- Inner plate of a combat robot's wheel drive; one shape for left and right.
- Datum: x outward from the centre plane, y rearward from mid-body, z from the axles, up on the right, down on the left. Floor and lid: z ±35.
- Two floating 6002 bearings (32 × 9): y ±111.4, ending at x 131. Load: 220 N from the wheel, up to 650 N from the chains.
- Gearmotor from inside: Ø52, face at x 121.9, y 42.8, sliding ±1.5; pilot 30, four M5 on 44.
- Ø11.96 posts: outside, from x 128, y ±152.4, z ±25, M5; inside, to x 122, y −66, z 0, M6.
- Chain tensioner: M6 screw at y −36.4, z 6 to 24, with 10 mm square nut.
- M6 lid and floor screws at x 125: y ±111.4; floor also −5.
- M4 cable clips: y −54, z −11.5 and 8.
- Weapon lock, left: Ø32 collar at y −160, z 0; 6 mm ball-ended pin, 44° above the front horizon; 35 N m.
- Two a year.

Everything on this plate must line up, so it is milled from 12 mm 6061-T6, with the bearing seats and the outer posts' seats bored in one set-up. Its outline is symmetrical about the axle line; turned over, it serves the other side.

Each bearing seat is 32.02 mm with 0.5 mm of spare depth, so the ring floats. The gearbox sinks 2.9 mm into the inner face. A band 2 mm deep across the outer face gives a spanner room, and 7.1 mm of web remains under the motor's screws. Pilot and screw holes are slots, for chain tension.

Round the lock collar the bore is 33.5 mm. The front end is cut square to the pin, 26 mm from the pivot's axis. At 35 N m the pin presses with 35/0.032 = 1.1 kN on each side, about 25 MPa in the hole.

Six windows save weight.

The part in CadQuery (millimetres):

```python
"""Rail. X here is the brief's y, Y is its z, and Z runs outward from the inner face, at the brief's x 119."""

import math
import cadquery as cq

BODY_H = 76
TYRE_D = 200
AXLE_Z = TYRE_D / 2  # the body is centred on the axles, so the tyres stand out above and below
SHEET = 3  # tub and lid
FRAME_H = BODY_H - 2 * SHEET
NOTCH_Y = -72
CLEAR = {3: 3.4, 4: 4.5, 5: 5.5, 6: 6.6, 8: 9, 10: 11}
PITCH = {3: 0.5, 4: 0.7, 5: 0.8, 6: 1, 8: 1.25, 10: 1.5, 12: 1.75}
EDGE_TAP = 11
TAP_RUNOUT = 3
LEAD_IN = 0.5
POST_SEAT = 12
POST_SINK = 3
HEAD_SINK = (10, 3)
CHAIN_P = 9.525
TOOTH_W = 5.3
CHAIN_H = 8.26
PINION_N, WHEEL_N, LINK_N = 13, 18, 13
TENSIONER_AT, TENSIONER_D = (75, 20), 20  # its roller, from the front axle, presses one run inward
TENSIONER_TRAVEL = (6, 24)  # takes up 6 mm of chain
LINK_CHAIN = (LINK_N, LINK_N, 60, (cq.Vector(*TENSIONER_AT), -(TENSIONER_D + CHAIN_H) / 2 - 0.2))  # teeth in front, teeth behind, pitches, idler
DRIVE_CHAIN = (PINION_N, WHEEL_N, 30)


def pitch_r(teeth):
    return CHAIN_P / 2 / math.sin(math.pi / teeth)


def chain_legs(wheels):
    """Lengths, in pitches, of the runs and wraps of a chain laid clockwise round wheels (centre, radius; negative outside the loop)."""
    pairs, legs = list(zip(wheels, wheels[1:] + wheels[:1])), []
    headings = [math.degrees(math.atan2((b - a).y, (b - a).x) + math.asin((q - r) / (b - a).Length)) for (a, r), (b, q) in pairs]
    for ((a, r), (b, q)), heading, onward in zip(pairs, headings, headings[1:] + headings[:1]):
        step = 2 * math.degrees(math.asin(CHAIN_P / 2 / q))
        legs.append(math.sqrt((b - a).Length ** 2 - (q - r) ** 2) / CHAIN_P)
        legs.append((heading - onward) % math.copysign(360, q) / step)
    return legs


def chain_layout(n1, n2, links, *idlers):
    """Centre distance."""
    centres = links * CHAIN_P / 2
    for _ in range(12):
        legs = chain_legs([(cq.Vector(0, 0), pitch_r(n1)), *idlers, (cq.Vector(centres, 0), pitch_r(n2))])
        centres += (links - sum(legs)) * CHAIN_P / 2
    return centres


WHEELBASE = chain_layout(*LINK_CHAIN)
DRIVE_CENTRES = chain_layout(*DRIVE_CHAIN)
AXLE_Y = WHEELBASE / 2
DRIVE_MOTOR_Y = AXLE_Y - DRIVE_CENTRES
DRIVE_GEARBOX = (52, 40)
MOTOR_PILOT = 30
MOTOR_PCD = 44
MOTOR_SHOULDER = 2.4
MOTOR_TRAVEL = 1.5
GEARBOX_RECESS = DRIVE_GEARBOX[0] + 1
SPANNER_ROOM = (76, 2)  # a band across the rail lets a spanner in behind the chain
PINION_L = 20
PLATE = 12  # rails, bulkheads and cross member
RAIL_SCREW_X = 125
RAIL_X, RAIL_END_Y = RAIL_SCREW_X - PLATE / 2, 161
RAIL_SCREW_Y = (-AXLE_Y, -5, AXLE_Y)  # the middle one in the floor only
RAIL_WINDOWS = [(-83, 0, 16, 58), (-58, 23, 22, 12), (-50, -23, 38, 12), (-8, 0, 36, 36), (83, 0, 16, 58), (137, 0, 13, 58)]  # middle, length, height; they save weight
POCKET_R = 5.5
BEARING = (32, 9, 20.4)
BEARING_SEAT, BEARING_SHOULDER, BEARING_FLOAT = BEARING[0] + 0.02, 27, 0.5  # H7; a 6002 floats in its seat, so that no stack preloads it
SPACER_L = 8
SLIP = 0.2  # play of a pilot
WHEEL_SPROCKET_X = RAIL_X + PLATE + SPACER_L
DRIVE_FACE_X = WHEEL_SPROCKET_X + TOOTH_W - PINION_L - MOTOR_SHOULDER
BLOCK_POSTS = [(41, -25), (41, 25)]
TENSIONER_Y = TENSIONER_AT[0] - AXLE_Y
NUT_POCKET = (10.3, 32, 5.5)
PIVOT_Y = -160
CROSS_Y = NOTCH_Y + PLATE / 2
LOCK_ANGLE, LOCK_HOLE, LOCK_MOUTH = 136, 6.1, 9  # above the rear horizon; in the rail, 0.1 over the pin; lead-in
LOCK_BORE, LOCK_RING, BALL_ROOM = 33.5, 26, (29, 11)  # in the rail: room for the collar, metal round the pivot, and a hole in which the balls open
CLIP_D = (9, 16)
CLIP_SCREW = 8
CLIP_Y, CLIP_Z = -54, 124
SIDES = (-1, 1)  # left, right


def polar(r, angle):
    return r * math.cos(math.radians(angle)), r * math.sin(math.radians(angle))


MOTOR_SCREWS = [polar(MOTOR_PCD / 2, 45 + 90 * k) for k in range(4)]
RAIL_THREADS = {4: [(CLIP_Y, s * (CLIP_Z - AXLE_Z - d / 2 - CLIP_SCREW)) for s, d in zip(SIDES, CLIP_D)]}
RAIL_POSTS = [(e * (AXLE_Y + y), z) for e in (-1, 1) for y, z in BLOCK_POSTS]
TENSIONER_MIDDLE = (TENSIONER_Y, sum(TENSIONER_TRAVEL) / 2)
RAIL_TAPS = [((y, j * FRAME_H / 2, PLATE / 2), (0, -j, 0), 6, EDGE_TAP) for y in RAIL_SCREW_Y for j in (-1, 1)]


def tapped_hole(mouth, way, m, depth):
    plane = cq.Plane(origin=mouth, normal=way)
    drilled = cq.Workplane(plane).circle(round(m - PITCH[m], 1) / 2).extrude(depth + TAP_RUNOUT)
    return cq.Workplane(plane).circle(m / 2).extrude(depth).union(drilled)


def revolved(*points):
    """A solid of revolution about Z from the (radius, z) corners of its half section."""
    return cq.Workplane("XZ").polyline(points).close().revolve(360, (0, 0, 0), (0, 1, 0))


def bore(d, z0, z1):
    """A through bore with a lead-in at each end."""
    r, c = d / 2, LEAD_IN
    return revolved((0, z0), (r + c, z0), (r, z0 + c), (r, z1 - c), (r + c, z1), (0, z1))


def pin_hole(d, mouth, way, depth):
    """A hole for the lock pin, with its lead-in."""
    cone = (LOCK_MOUTH - d) / 2
    hole = revolved((0, 0), (LOCK_MOUTH / 2, 0), (d / 2, cone), (d / 2, depth), (0, depth))
    return cq.Workplane(obj=hole.val().moved(cq.Location(cq.Plane(origin=mouth, normal=way))))


def rounded_pocket(y, z, length, height, r, depth):
    return (
        cq.Workplane(origin=(y, z, 0))
        .box(length, height, depth, centered=(True, True, False))
        .edges("|Z")
        .fillet(r)
    )


def motor_slots(y):
    """Pilot and screw slots for a gearbox's face."""
    travel = 2 * MOTOR_TRAVEL
    return (
        cq.Workplane(origin=(y, 0, 0))
        .slot2D(travel + MOTOR_PILOT + SLIP, MOTOR_PILOT + SLIP)
        .pushPoints(MOTOR_SCREWS)
        .slot2D(travel + CLEAR[5], CLEAR[5])
        .extrude(PLATE)
    )


LOCK_WAY = polar(1, 180 - LOCK_ANGLE)  # the pin's way in, in the left rail, whose Y points down
RAIL_NOSE = [(PIVOT_Y - LOCK_RING, LOCK_RING * math.tan(math.radians(90 - LOCK_ANGLE / 2))), (PIVOT_Y - (LOCK_RING - FRAME_H / 2 * LOCK_WAY[1]) / LOCK_WAY[0], FRAME_H / 2)]
RAIL_OUTLINE = [(y, j * z) for j in (-1, 1) for y, z in [*RAIL_NOSE, (RAIL_END_Y, FRAME_H / 2)][::-j]]
BALL_ROOM_AT = (PIVOT_Y + BALL_ROOM[0] * LOCK_WAY[0], BALL_ROOM[0] * LOCK_WAY[1])
RAIL_LOCK = (LOCK_HOLE, (PIVOT_Y - LOCK_RING * LOCK_WAY[0], -LOCK_RING * LOCK_WAY[1], PLATE / 2), (*LOCK_WAY, 0), LOCK_RING + BALL_ROOM[0] - BALL_ROOM[1] / 4)

rail = cq.Workplane("XY").polyline(RAIL_OUTLINE).close().extrude(PLATE)
for y, z, length, height in RAIL_WINDOWS:
    rail = rail.cut(rounded_pocket(y, z, length, height, POCKET_R, PLATE))

seat, floor = BEARING_SEAT / 2, PLATE - BEARING[1] - BEARING_FLOAT
bearing = revolved((0, 0), (BEARING_SHOULDER / 2, 0), (BEARING_SHOULDER / 2, floor), (seat, floor), (seat, PLATE - LEAD_IN), (seat + LEAD_IN, PLATE), (0, PLATE))
for y in (-AXLE_Y, AXLE_Y):
    rail = rail.cut(bearing.translate((y, 0, 0)))

rail = rail.cut(bore(LOCK_BORE, 0, PLATE).translate((PIVOT_Y, 0, 0))).cut(pin_hole(*RAIL_LOCK))

rail = (
    rail.pushPoints([(DRIVE_MOTOR_Y, 0)])
    .slot2D(2 * MOTOR_TRAVEL + GEARBOX_RECESS, GEARBOX_RECESS)
    .cutBlind(DRIVE_FACE_X - RAIL_X)
)
spanner_room = cq.Workplane(origin=(DRIVE_MOTOR_Y, 0, PLATE - SPANNER_ROOM[1])).box(
    SPANNER_ROOM[0], FRAME_H, SPANNER_ROOM[1], centered=(True, True, False)
)
rail = rail.cut(spanner_room).cut(motor_slots(DRIVE_MOTOR_Y))

rail = (
    rail.pushPoints([TENSIONER_MIDDLE])
    .slot2D(TENSIONER_TRAVEL[1] - TENSIONER_TRAVEL[0] + CLEAR[6], CLEAR[6], 90)
    .cutBlind(PLATE)
)
rail = rail.cut(rounded_pocket(*TENSIONER_MIDDLE, *NUT_POCKET[:2], NUT_POCKET[0] / 4, NUT_POCKET[2]))

for d, places in ((CLEAR[6], [(CROSS_Y, 0)]), (CLEAR[5], RAIL_POSTS), (BALL_ROOM[1], [BALL_ROOM_AT]), *RAIL_THREADS.items()):
    rail = rail.pushPoints(places).circle(d / 2).cutBlind(PLATE)
rail = rail.pushPoints(RAIL_POSTS).circle(HEAD_SINK[0] / 2).cutBlind(HEAD_SINK[1])
rail = rail.pushPoints([(CROSS_Y, 0)]).circle(POST_SEAT / 2).cutBlind(POST_SINK)
rail = rail.cut(
    cq.Workplane(origin=(0, 0, PLATE - POST_SINK)).pushPoints(RAIL_POSTS).circle(POST_SEAT / 2).extrude(POST_SINK)
)

for hole in RAIL_TAPS:
    rail = rail.cut(tapped_hole(*hole))

result = rail
```
